Design the swivelling body of a wall-hung painting robot. It carries two drives and the arm. Datum: swivel axis z, from the wall face; x towards the shoulder, y left.

- Swivel reducer below: flange face z = 280, pilot 284, twelve M12 on 304.
- Swivel motor above: face z = 342, pilot 114.3, four M12 on 200; it ends at z = 502. Cables rise through its centre.
- Shoulder axis: x = 300, z = 550, along y. Reducer face y = 110, pilot 202, twelve M10 on 220, entered from the right. Motor face y = 184, pilot 114.3, four M12 on 200, entered from the left.
- The arm's root, 125 mm in radius with stops to 150, turns between y = −108 and 68.
- Cable housing: face y = −133 at x = 45, z = 505; four M8 on 72, two 8 mm dowels on 80, passage 46.
- Peak torque: swivel 5,080 N m, shoulder 4,000 N m.
- Travel: swivel ±90°; shoulder −50° to 100°, measured from z towards x.
- Shoulder stop, carried on this body: urethane roller, 44 mm round and 25 high, on an M20 screw; the arm's stops meet it.
- Fixed swivel stop: 44 mm round, at x = −225, up to z = 299; its screw head to 319.
- Purged inside; solvent outside.
- 300 a year.

Two drives at right angles, cable room and an overhung shoulder call for one hollow body. A weldment would need many fitted plates and long sealed seams. I sand cast it in ductile iron with 10 mm walls, 1.2° draft and 3 mm stock on machined faces.

A closed column rises from a 396 mm foot and swells to the left into the shoulder. A hollow haunch runs from the foot to the shoulder's cheek and supports it from below. The cheek starts at y = 71, 3 mm clear of the arm's root.

The shoulder reducer's and motor's pilots are both bored from the arm's side, so one setting makes them concentric. The swivel reducer and motor share a deck, faced from below and above.

The column is open at the top, at z = 566, for fitting the motor and cables. Bars cast across the inside take cable ties. Two dogs on the foot, at 78° either side, meet the swivel's end stop.

CAD program (build123d, mm):

```python
"""Turret."""

import math
from functools import cache
from typing import NamedTuple
from build123d import *

WAYS = {"+X": Vector(1, 0, 0), "-X": Vector(-1, 0, 0), "+Y": Vector(0, 1, 0), "-Y": Vector(0, -1, 0), "+Z": Vector(0, 0, 1), "-Z": Vector(0, 0, -1)}
PITCH = {3: 0.5, 4: 0.7, 5: 0.8, 6: 1, 8: 1.25, 10: 1.5, 12: 1.75, 16: 2, 20: 2.5, 25: 1.5}
CLEAR = {3: 3.4, 4: 4.5, 5: 5.5, 6: 6.6, 8: 9, 10: 11, 12: 13.5, 16: 17.5, 20: 22}  # ISO 273, medium


class Holes(NamedTuple):
    """Drilled holes in the face at level that looks along way. kind: through, pointed, flat, reamed, tapped or tapped through."""
    name: str
    way: str
    level: float
    at: list
    d: float
    depth: float
    kind: str = "through"
    frame: Location = Location()


class Seat(NamedTuple):
    """A round recess; one that locates something has a lead-in."""
    name: str
    way: str
    level: float
    at: tuple
    d: float
    depth: float
    lead: float = 0.8
    frame: Location = Location()


class Flat(NamedTuple):
    """A machined face: inside the corners, all is cleared from level up to over above it."""
    name: str
    way: str
    level: float
    corners: list
    over: float = 6
    frame: Location = Location()


class Servo(NamedTuple):
    square: float
    corner: float
    flange: float
    pilot: float
    circle: float
    screw: int
    body: float
    brake: tuple
    encoder: tuple
    shaft: tuple
    key: tuple
    seal: tuple = ()  # in the nose of a hollow shaft: the cable tube that it runs on, outside, width


class Reducer(NamedTuple):
    flange: float
    case: float
    carrier: float
    length: float
    flange_from: float
    flange_to: float
    case_circle: float
    case_screw: int
    carrier_circle: float
    carrier_screw: int
    carrier_screws: int
    gear: float
    hollow: bool = False


def polar(radius, angle, about=(0, 0)):
    return about[0] + radius * math.cos(math.radians(angle)), about[1] + radius * math.sin(math.radians(angle))


def ring(circle, count, first=0, about=(0, 0)):
    return [polar(circle / 2, first + 360 * k / count, about) for k in range(count)]


def grid(us, vs):
    return [(u, v) for u in us for v in vs]


def disc(d, about=(0, 0)):
    return [(*about, d / 2)]


def oblong(u0, u1, v0, v1, r):
    return [(u1 - r, v0 + r, r), (u1 - r, v1 - r, r), (u0 + r, v1 - r, r), (u0 + r, v0 + r, r)]


def grown(corners, by):
    return [(u, v, r + by) for u, v, r in corners]


SHOULDER_AT = (300, 550)
TOWARD = {"+X": Rot(0, 90, 0), "-X": Rot(0, -90, 0), "+Y": Rot(-90, 0, 0), "-Y": Rot(90, 0, 0), "+Z": Rot(0, 0, 0), "-Z": Rot(180, 0, 0)}
STOCK = 3  # on cast faces that are machined
DRAFT = math.tan(math.radians(1.2))
IRON_WALL = 10
SPOT = 2  # depth of a spot face
BIG_SERVO = Servo(180, 228, 16, 114.3, 200, 12, 115, (150, 40), (100, 35), (35, 79), (10, 50))
SWIVEL_SERVO = Servo(180, 228, 16, 114.3, 200, 12, 100, (150, 36), (110, 24), (65, 62), (10, 40), (48, 58, 5))
S_REDUCER = Reducer(325, 284, 245, 125, 60, 90, 304, 12, 190, 16, 9, 82, True)
L_REDUCER = Reducer(238, 202, 168, 104, 45, 70, 220, 10, 128, 12, 15, 52)
CASE_SCREWS = 12  # the reducers' screws are evenly spaced on one circle each
DOWEL = 8
ZERO_PIN = 6
BIG_BUFFER = (20, 44, 25)


def case_holes(unit, about=(0, 0)):
    return ring(unit.case_circle, CASE_SCREWS, 180 / CASE_SCREWS, about)


def buffer_cuts(size, way, level, at):
    """The pad and thread of a stop buffer."""
    screw, d, _ = size
    return {"buffer spot": Holes("spot face", way, level + (2 * SPOT if way[0] == "+" else -2 * SPOT), [at], d + 4, 2 * SPOT, "flat"),
            "buffer": Holes("stop buffer", way, level, [at], screw, 1.75 * screw, "tapped")}


def zero_hole(way, level, at, depth=5):
    """One of the two holes across a joint; the mastering gauge enters both only at the joint's zero."""
    return Holes("zero gauge", way, level, [at], ZERO_PIN, depth, "pointed")


def grease_port(name, way, level, at, length, d=7):
    """A plugged passage from outside to a reducer's gear room."""
    return {name: Holes("grease port", way, level, [at], 10, 17, "tapped"), f"{name} way": Holes("grease passage", way, level, [at], d, length, "pointed")}


S_CARRIER_Z = 190
BAR_D, TIE_D, TIE_LENGTH = 14, 13, 36  # cast bars, and the horns on them that take the cable ties
S_ZERO_AT = (0, -188)
S_MOTOR_Z = 342
EYE = (16, 35, 63)  # DIN 580: thread, inside, outside
TURRET_Z, TURRET_FOOT_D, TURRET_FOOT_T = S_CARRIER_Z + S_REDUCER.flange_to, 396, 22
COLUMN, COLUMN_TOP, COLUMN_RIM = [(85, -95, 30), (85, 95, 30), (-58, 0, 125)], 566, 22
SHOULDER_TOP = (562, [(83, -93, 30), (83, 92, 30), (-40, 103, 20), (-58, 0, 122)])
SHOULDER_PLAN, SHOULDER_Z = [(88, -98, 30), (88, 130, 30), (-40, 140, 20), (-58, 0, 128)], (455, 528)
SKIRT_PLAN = [(8, -8, 168), (10, 24, 164), (-12, 20, 168), (-20, 0, 170)]
SKIRT = [(300, 1), (325, 0.76), (360, 0.5), (405, 0.24), (SHOULDER_Z[0], 0.02)]  # z, and the share of the way from the shoulder's plan to the skirt's
S_DOG_ANGLE, S_DOG_TAIL = 78, 20
SWIVEL_SCREWS = [*grid((-45, 25), (-114, 114)), (98, -108), (98, 108), (104, 0), *(polar(114, a, COLUMN[2]) for a in (120, 160, 200, 240))]
CHEEK_Y = 71
DRUM_Y = 184
DRUM_D = 254
LOBE_D = 200
LOBE_ANGLE = 202.5
LOBE_AT = polar(136, LOBE_ANGLE, SHOULDER_AT)
CHEEK = disc(DRUM_D, SHOULDER_AT) + disc(LOBE_D, LOBE_AT)
CHEEK_SWEEP, SWEEP_ANGLE = [(156, 62), (160, 34), (167, 14), (177, 3), (DRUM_Y + STOCK, 0)], 213.5  # y, and how far the lobe is drawn out there into the column
DRUM_FLUTES = [(SHOULDER_AT, 117, a) for a in range(-90, 136, 45)] + [(LOBE_AT, 90, LOBE_ANGLE + a) for a in (-68, -23, 23, 68)]
DRUM_SCREWS = [polar(r, a, about) for about, r, a in DRUM_FLUTES]
HAUNCH = [(CHEEK_Y + 4, 160, (352, 446)), (104, 150, (346, 448)), (158, 80, (240, 440))]  # y, and where its front edge leaves the foot and meets the cheek
HAUNCH_ROOM, HAUNCH_ROOM_Z = [(86, 200, 250), (104, 198, 250), (144, 130, 185)], (362, 408)  # y, and its reach at these two heights
L_CARRIER_Y = 40
L_PORT_AT = polar(175, LOBE_ANGLE, SHOULDER_AT)
PORT_AT, PORT_Y, PORT_D = (45, 505), -133, 46
PORT_SCREWS = ring(72, 4, 45, PORT_AT)
PORT_DOWELS = ring(80, 2, 90, PORT_AT)
L_BUFFER_ANGLE, L_BUFFER_Y, L_POST_D = 209, -3, 32  # the tyre gives 6 mm before a dog meets the post
L_BUFFER_AT = polar(148.5, L_BUFFER_ANGLE, SHOULDER_AT)
L_ZERO = (135, 105)  # radius, angle
EYE_AT, COLUMN_PLUG_AT, COLUMN_BACK, COLUMN_STUDS = (92, 153), Pos(0, 142, 545) * Rot(-43, 0, 0), -194, grid((0,), (360, 480))
DRUM_NOZZLE_AT = (150, 548)
TURRET_BAR, SHOULDER_BAR = (-150, 520), (112, 490)  # tie bars: x and z of the one across the column, y and z of the one along the shoulder
TURRET_CUTS = {
    "fixture": Holes("fixture holes", "-Z", TURRET_Z, [polar(188, a) for a in (-110, -40, -12)] + [polar(214, side * S_DOG_ANGLE) for side in (-1, 1)], CLEAR[8], 30),
    "sole": Flat("reducer face", "-Z", TURRET_Z, disc(S_REDUCER.flange + 10)),
    "s pilot": Seat("S reducer pilot", "-Z", TURRET_Z, (0, 0), S_REDUCER.case, 37),
    "s case": Holes("S reducer screws", "-Z", TURRET_Z, case_holes(S_REDUCER), 12, 23, "tapped"),
    "top": Flat("cover face", "+Z", COLUMN_TOP, oblong(-215, 119, -150, 129, 12), 112),
    "s motor face": Flat("S motor face", "+Z", S_MOTOR_Z, oblong(-92, 92, -92, 92, 26)),
    "s motor pilot": Seat("S motor pilot", "+Z", S_MOTOR_Z, (0, 0), SWIVEL_SERVO.pilot, 29),
    "s motor": Holes("S motor screws", "+Z", S_MOTOR_Z, ring(SWIVEL_SERVO.circle, 4, 45), 12, 28, "tapped through"),
    "cover": Holes("cover screws", "+Z", COLUMN_TOP, SWIVEL_SCREWS, 6, 13, "tapped"),
    "drum face": Flat("drum face", "+Y", DRUM_Y, grown(CHEEK, 35)),
    "l motor pilot": Seat("L motor pilot", "-Y", DRUM_Y - 21, SHOULDER_AT, BIG_SERVO.pilot, 22, 0),
    "l motor": Holes("L motor screws", "+Y", DRUM_Y, ring(BIG_SERVO.circle, 4, LOBE_ANGLE + 45, SHOULDER_AT), 12, 23, "tapped"),
    "drum": Holes("drum screws", "+Y", DRUM_Y, DRUM_SCREWS, 6, 13, "tapped"),
    "nozzle": Holes("purge nozzle", "+Y", DRUM_Y, [DRUM_NOZZLE_AT], 6, 8, "tapped"),
    "l flange": Seat("L reducer recess", "-Y", CHEEK_Y, SHOULDER_AT, L_REDUCER.flange + 2, L_CARRIER_Y + L_REDUCER.flange_to - CHEEK_Y, 0),
    "l pilot": Seat("L reducer pilot", "-Y", L_CARRIER_Y + L_REDUCER.flange_to, SHOULDER_AT, L_REDUCER.case, 36),
    "l case": Holes("L reducer screws", "-Y", L_CARRIER_Y + L_REDUCER.flange_to, case_holes(L_REDUCER, SHOULDER_AT), 10, 18, "tapped"),
    "port face": Flat("port face", "-Y", PORT_Y, disc(114, PORT_AT)),
    "port": Holes("cable housing screws", "-Y", PORT_Y, PORT_SCREWS, 8, 15, "tapped"),
    "port dowels": Holes("dowels", "-Y", PORT_Y, PORT_DOWELS, DOWEL, 12, "reamed"),
    "eye spot": Holes("spot face", "+Z", COLUMN_TOP + 10 + 2 * SPOT, [EYE_AT], 40, 2 * SPOT, "flat"),
    "eye": Holes("lifting eye", "+Z", COLUMN_TOP + 10, [EYE_AT], EYE[0], 30, "tapped"),
    "studs": Holes("blanking screws", "-X", COLUMN_BACK, COLUMN_STUDS, 8, 18, "tapped through"),
    "s zero": zero_hole("-Z", TURRET_Z + 1, S_ZERO_AT, 30),
    "l zero": zero_hole("-Y", CHEEK_Y, polar(*L_ZERO, SHOULDER_AT), 15),
    **grease_port("s fill", "+X", 178, (0, 321), 62), **grease_port("s vent", "-X", -190, (0, 321), 74), **grease_port("l fill", "-Z", 413, (SHOULDER_AT[0], 150), 41),
    **buffer_cuts(BIG_BUFFER, "-Y", L_BUFFER_Y, L_BUFFER_AT)}


def level(axis, at):
    """The sketch plane across an axis; its coordinates are the other two, in their order."""
    return {"X": Plane.YZ.offset(at), "Y": Plane.XZ.offset(-at), "Z": Plane.XY.offset(at)}[axis[-1]]


def spot(axis, at, point):
    return level(axis, at).from_local_coords((*point[:2], 0))


def arcs(corners):
    """Start, middle and end of the arc at each corner (u, v, radius), anticlockwise; a negative radius is a hollow corner."""
    normals = []
    for (u0, v0, r0), (u1, v1, r1) in zip(corners, corners[1:] + corners[:1]):
        normals.append(math.degrees(math.atan2(v1 - v0, u1 - u0) - math.acos((r0 - r1) / math.hypot(u1 - u0, v1 - v0))))
    found = []
    for k, (u, v, r) in enumerate(corners):
        sweep = (normals[k] - normals[k - 1]) % 360 - (360 if r < 0 else 0)
        found.append([polar(r, normals[k - 1] + sweep * part, (u, v)) for part in (0, 0.5, 1)])
    return found


def sketch(axis, at, corners):
    """A face of arcs and their tangents."""
    if len(corners) == 1:
        edges = [Edge.make_circle(corners[0][2], Plane((*corners[0][:2], 0)))]
    else:
        bends, edges = arcs(corners), []
        for bend, following in zip(bends, bends[1:] + bends[:1]):
            edges += [Edge.make_three_point_arc(*bend), Edge.make_line(bend[2], following[0])]
    return level(axis, at) * Face(Wire(edges))


def prism(axis, start, end, corners, mode=Mode.ADD):
    extrude(sketch(axis, start, corners), end - start, dir=WAYS["+" + axis], mode=mode)


def blend(axis, rows, mode=Mode.ADD, ruled=True):
    loft([sketch(axis, at, corners) for at, corners in rows], ruled=ruled, mode=mode)


def drafted(axis, start, end, corners, mode=Mode.ADD):
    """A prism that narrows toward its end, or a cut that widens."""
    change = abs(end - start) * DRAFT * (1 if mode == Mode.SUBTRACT else -1)
    blend(axis, [(start, corners), (end, grown(corners, change))], mode)


def bosses(axis, start, end, d, places, mode=Mode.ADD):
    extrude([sketch(axis, start, disc(d, at)) for at in places], end - start, dir=WAYS["+" + axis], mode=mode)


def spun(points):
    """A solid round z through points (radius, z)."""
    return Solid.revolve(Face(Wire.make_polygon([(r, 0, z) for r, z in points])), 360, Axis.Z)


def places(cut, rise=0):
    """Where each hole's mouth lies, with z out of the metal."""
    return [cut.frame * Pos(spot(cut.way, cut.level, at)) * TOWARD[cut.way] * Pos(0, 0, rise) for at in (cut.at if isinstance(cut, Holes) else [cut.at])]


def drilled_depth(cut):
    """How deep the drill's full diameter goes ahead of a tap or reamer."""
    return cut.depth + {"tapped": 2 * PITCH.get(cut.d, 0), "reamed": 1}.get(cut.kind, 0)


def machine(*cuts):
    """Cuts faces, seats and holes into the part in hand."""
    tools = []
    for cut in cuts:
        if isinstance(cut, Flat):
            tools += [cut.frame * Solid.extrude(sketch(cut.way, cut.level, cut.corners), WAYS[cut.way] * cut.over)]
        else:
            r = cut.d / 2
            if isinstance(cut, Seat):
                side = [(r + cut.lead, STOCK), (r + cut.lead, 0), (r, -cut.lead), (r, -cut.depth)] if cut.lead else [(r, STOCK), (r, -cut.depth)]
            else:
                side = [(r, 0), (r, -cut.depth)]
                if cut.kind in ("tapped", "reamed"):
                    core = r - (PITCH[cut.d] / 2 if cut.kind == "tapped" else 0.1)
                    side += [(core, -cut.depth), (core, -drilled_depth(cut))]
            point_depth = r / math.tan(math.radians(59)) if isinstance(cut, Holes) and cut.kind == "pointed" else 0
            tool = spun([(0, side[0][1]), *side, (0, side[-1][1] - point_depth)])
            tools += [place * tool for place in places(cut)]
    if tools:
        add(tools, mode=Mode.SUBTRACT)


def edges_at(builder, axis, *levels):
    """The edges that lie wholly at one of the levels."""
    k = "XYZ".index(axis)
    return [e for e in builder.edges() if any(all(abs(tuple(e @ t)[k] - at) < 0.01 for t in (0, 0.3, 1)) for at in levels)]


def skirt_plan(share):
    return [tuple(a + share * (b - a) for a, b in zip(upper, lower)) for upper, lower in zip(SHOULDER_PLAN, SKIRT_PLAN)]


@cache
def turret_skin():
    rim, foot = TURRET_FOOT_D / 2, TURRET_Z + TURRET_FOOT_T
    skirt = [(z, skirt_plan(share)) for z, share in SKIRT]
    cheek = [(y, grown(disc(DRUM_D, SHOULDER_AT) + disc(LOBE_D, polar(reach, SWEEP_ANGLE, LOBE_AT)), (DRUM_Y - y) * DRAFT)) for y, reach in CHEEK_SWEEP]
    with BuildPart() as skin:
        add(spun([(0, TURRET_Z + 1), (rim, TURRET_Z + 1), (rim - 1, foot), (rim - 30, foot + 6), (0, foot + 6)]))
        fillet(edges_at(skin, "Z", foot), 5)
        prism("Z", TURRET_Z - STOCK, TURRET_Z + 2, disc(S_REDUCER.flange + 4))
        blend("Z", skirt, ruled=False)
        fillet(skin.edges(Select.NEW), 4)
        blend("Z", [skirt[-1], (SHOULDER_Z[1], SHOULDER_PLAN), SHOULDER_TOP])
        prism("Z", SHOULDER_Z[1], COLUMN_TOP + STOCK, COLUMN)
        blend("Y", [(CHEEK_Y, grown(cheek[0][1], (cheek[0][0] - CHEEK_Y) * DRAFT)), cheek[0]])
        blend("Y", cheek, ruled=False)
        blend("Y", [(y, [(toe, foot, 12), (*tip, 12), (100, 470, 12), (40, foot, 12)]) for y, toe, tip in HAUNCH])
        drafted("Y", -100, PORT_Y - STOCK, disc(102, PORT_AT))
        prism("Y", L_BUFFER_Y - SPOT, CHEEK_Y + 6, disc(L_POST_D, L_BUFFER_AT) + disc(46, polar(215, L_BUFFER_ANGLE, SHOULDER_AT)))
        prism("Y", CHEEK_Y, CHEEK_Y + 14, disc(14, polar(*L_ZERO, SHOULDER_AT)) + disc(26, polar(112, L_ZERO[1], SHOULDER_AT)))
        bosses("Z", LOBE_AT[1], TURRET_CUTS["eye"].level + SPOT, 36, [EYE_AT])
        add(COLUMN_PLUG_AT * spun([(0, -3), (16, -3), (9, 3), (0, 3)]))
        bosses("X", COLUMN_BACK, COLUMN_BACK + 10, 18, COLUMN_STUDS)
        bosses("X", 140, TURRET_CUTS["s fill"].level, 22, TURRET_CUTS["s fill"].at)
        for side in (-1, 1):
            dog = disc(16, polar(rim - 10, side * (S_DOG_ANGLE - S_DOG_TAIL))) + disc(24, polar(rim + 20, side * S_DOG_ANGLE)) + disc(30, polar(rim - 10, side * S_DOG_ANGLE))
            prism("Z", TURRET_Z + 1, foot, dog[::side])
    return skin.part


@cache
def turret_room():
    mouth, deck = grown(COLUMN, -COLUMN_RIM), S_MOTOR_Z + STOCK
    rows = [(z, grown(skirt_plan(share), -IRON_WALL)) for z, share in ((deck, 0.56), *SKIRT[-2:], (SHOULDER_Z[1] - 10, 0))]
    flange_y, (low, high) = L_CARRIER_Y + L_REDUCER.flange_to, HAUNCH_ROOM_Z
    with BuildPart() as room:
        blend("Z", [*rows, (COLUMN_TOP - 20, grown(SHOULDER_TOP[1], -IRON_WALL))])
        prism("Z", SHOULDER_Z[1], COLUMN_TOP + STOCK + 1, mouth)
        fillet(edges_at(room, "Z", deck), 6)
        bosses("Y", PORT_Y, PORT_Y + 23, 96, [PORT_AT], Mode.SUBTRACT)
        bosses("Y", -130, 130, BAR_D, [TURRET_BAR], Mode.SUBTRACT)
        bosses("Z", TURRET_BAR[1], TURRET_BAR[1] + TIE_LENGTH, TIE_D, [(TURRET_BAR[0], 0)], Mode.SUBTRACT)
        bosses("X", -120, -20, BAR_D, [SHOULDER_BAR], Mode.SUBTRACT)
        bosses("Y", PORT_Y - STOCK - 1, -90, PORT_D, [PORT_AT])
        prism("Z", TURRET_Z - STOCK - 1, TURRET_Z + 40, disc(S_REDUCER.case - 2 * STOCK))
        prism("Z", TURRET_Z, deck + 1, disc(SWIVEL_SERVO.pilot - 2 * STOCK))
        prism("Y", CHEEK_Y + IRON_WALL, 114, disc(80, L_PORT_AT) + disc(80, (60, 488)))
        bosses("Y", CHEEK_Y + IRON_WALL + 1, DRUM_Y + STOCK + 1, 78, [L_PORT_AT])
        prism("Y", CHEEK_Y + 15, DRUM_Y - 22, disc(60, L_PORT_AT) + disc(40, (152, 558)))
        blend("Y", [(y, [(toe, low, 12), (tip, high, 12), (80, high, 12), (80, low, 12)]) for y, toe, tip in HAUNCH_ROOM])
        for d, end in ((L_REDUCER.flange + 2, flange_y), (L_REDUCER.case, DRUM_Y - 26), (160, DRUM_Y - 18), (BIG_SERVO.pilot, DRUM_Y + 7)):
            bosses("Y", CHEEK_Y - 1, end - STOCK, d - 2 * STOCK, [SHOULDER_AT])
    return room.part


skin = turret_skin()
room = turret_room()
cuts = TURRET_CUTS

with BuildPart() as piece:
    add(skin)
    if room:
        add(room, mode=Mode.SUBTRACT)
    machine(*cuts.values())

result = piece.part
```
